A gantry robot stands on four legs of 60 mm square steel tube with 5 mm walls, and each needs a foot that joins it to a steel machine base. The base is drilled to suit and takes M8 screws from above. Measured from the leg's axis, nothing may pass 32 mm on the outer side, because other machines stand there, or 60 mm to front and rear, where a conveyor runs; inward there is room. When the robot hits its end stops, one foot sees 550 N sideways, 110 N m of bending in either direction and 700 N of lift. The sole must be flat and square to the finished leg. 600 are needed a year.

A flat plate does this job, so the foot is laser-cut from S235, which welds readily to the tube. It measures 80 × 100 mm. The outer edge is flush with the leg at 30 mm, and the plate reaches 50 mm inward and 50 mm to front and rear.

Four 9 mm holes for M8 stand 40 mm to front and rear of the axis, which puts their centres 10 mm clear of the tube for screw heads and weld. Bending and lift load a pair of screws with up to 2.3 kN. At 10 mm from the tube this stresses the 15 mm plate to about 8 MPa.

Strength would allow far less thickness. The 15 mm is there for flatness: welding pulls the plate, so it starts 1 mm thicker and the sole is faced once the leg is welded. The four corners are chamfered 3 mm.

The model, in build123d:

```python
"""Foot."""

from build123d import *

CUT = Mode.SUBTRACT


def both(half):
    return (-half, half)


def grid(us, vs):
    return [(u, v) for u in us for v in vs]


def across(axis, span):
    """The sketch plane at the start of a span. Its coordinates: (y, z) for X, (x, z) for Y, (x, y) for Z."""
    low, high = sorted(span)
    return {"X": Plane.YZ.offset(low), "Y": Plane.XZ.offset(-high), "Z": Plane.XY.offset(low)}[axis]


def outline(points):
    """A sketch through corners (u, v), or (u, v, radius) where one is rounded."""
    with BuildSketch() as sketch:
        Polygon(*[p[:2] for p in points], align=None)
        for u, v, radius in [p for p in points if len(p) == 3 and p[2]]:
            fillet(sketch.vertices().sort_by_distance((u, v, 0))[0], radius)
    return sketch.sketch


def push(sketch, axis, span, mode=Mode.ADD):
    plane = across(axis, span)
    extrude(plane * sketch, amount=abs(span[1] - span[0]), dir=plane.z_dir, mode=mode)


def prism(axis, points, span, mode=Mode.ADD):
    push(outline(points), axis, span, mode)


def block(x, y, z, mode=Mode.ADD, r=0, along="Z"):
    """A box between two coordinates on each axis; r rounds the edges that run along one of them."""
    (u0, u1), (v0, v1), span = {"X": (y, z, x), "Y": (x, z, y), "Z": (x, y, z)}[along]
    prism(along, [(u0, v0, r), (u1, v0, r), (u1, v1, r), (u0, v1, r)], span, mode)


def rounds(axis, points, d, span, mode=Mode.ADD):
    with BuildSketch() as sketch:
        with Locations(*points):
            Circle(d / 2)
    push(sketch.sketch, axis, span, mode)


def holes(axis, points, d, span):
    rounds(axis, points, d, span, CUT)


LEG = 60
PLATE_T = 15
PAD_X = (-50, LEG / 2)
FOOT_LONG = 100
ANCHORS, ANCHOR_D = grid((-40, 20), both(40)), 9  # for M8
stock = 0

with BuildPart() as foot:
    block(PAD_X, both(FOOT_LONG / 2), (-stock, PLATE_T))
    chamfer(foot.edges().filter_by(Axis.Z), 3)
    holes("Z", ANCHORS, ANCHOR_D, (-stock, PLATE_T))

result = foot.part
```
